An ultrasonic transducer has four piezo rings in a bolted stack, each 13 mm outside, 5 mm bore and 1.5 mm thick. Design the contact that lies behind each ring and brings it current: four alike per machine, 240 a year.

Measure from the stack's axis. An insulating sleeve of 4.9 mm diameter runs through the middle. The bolt presses the stack with 4 kN. Each contact carries 0.25 A at 63.3 kHz through a fine wire soldered on outside the rings. Side walls stand 12 mm from the axis and a floor 9 mm below it; the wires come from above. Neighbouring contacts have opposite polarity, and they can be turned about the axis at assembly. Every extra millimetre of stack lowers the transducer's frequency, so keep the contact thin.

Each contact is a flat copper washer, 0.2 mm thick, with one solder tab. Four of them add only 0.8 mm to the stack. Copper conducts well and takes solder.

The washer matches the ring, 13 mm outside and 5 mm inside, so the whole ring face is both fed and pressed: 4 kN on 113 mm² is 35 MPa. The bore clears the sleeve by 0.05 mm a side.

The tab is 2.5 mm wide and ends 9.5 mm from the axis. That puts 3 mm outside the ring for soldering and stays inside the 12 mm walls. The tabs point upward, toward the wires, as the floor is only 9 mm away. Its 0.5 mm² carries 0.25 A easily. One shape serves both polarities, since alternate foils are turned to part their tabs. Laser cutting from sheet needs no tool for 240 pieces.

The part in CadQuery (millimetres):

```python
"""Electrode foil, with the stack's axis as Z. The tab runs to -Y, which is turned upward at assembly."""

import cadquery as cq

PIEZO_D = 13
PIEZO_BORE = 5
FOIL_T = 0.2
FOIL_TAB = 3

tab_length = PIEZO_D / 2 + FOIL_TAB

foil = (
    cq.Workplane("XY")
    .circle(PIEZO_D / 2)
    .extrude(FOIL_T)
    .moveTo(0, -tab_length / 2)
    .rect(2.5, tab_length)
    .extrude(FOIL_T)  # solder tab
    .faces(">Z")
    .workplane(origin=(0, 0, 0))
    .hole(PIEZO_BORE)
)

result = foil
```
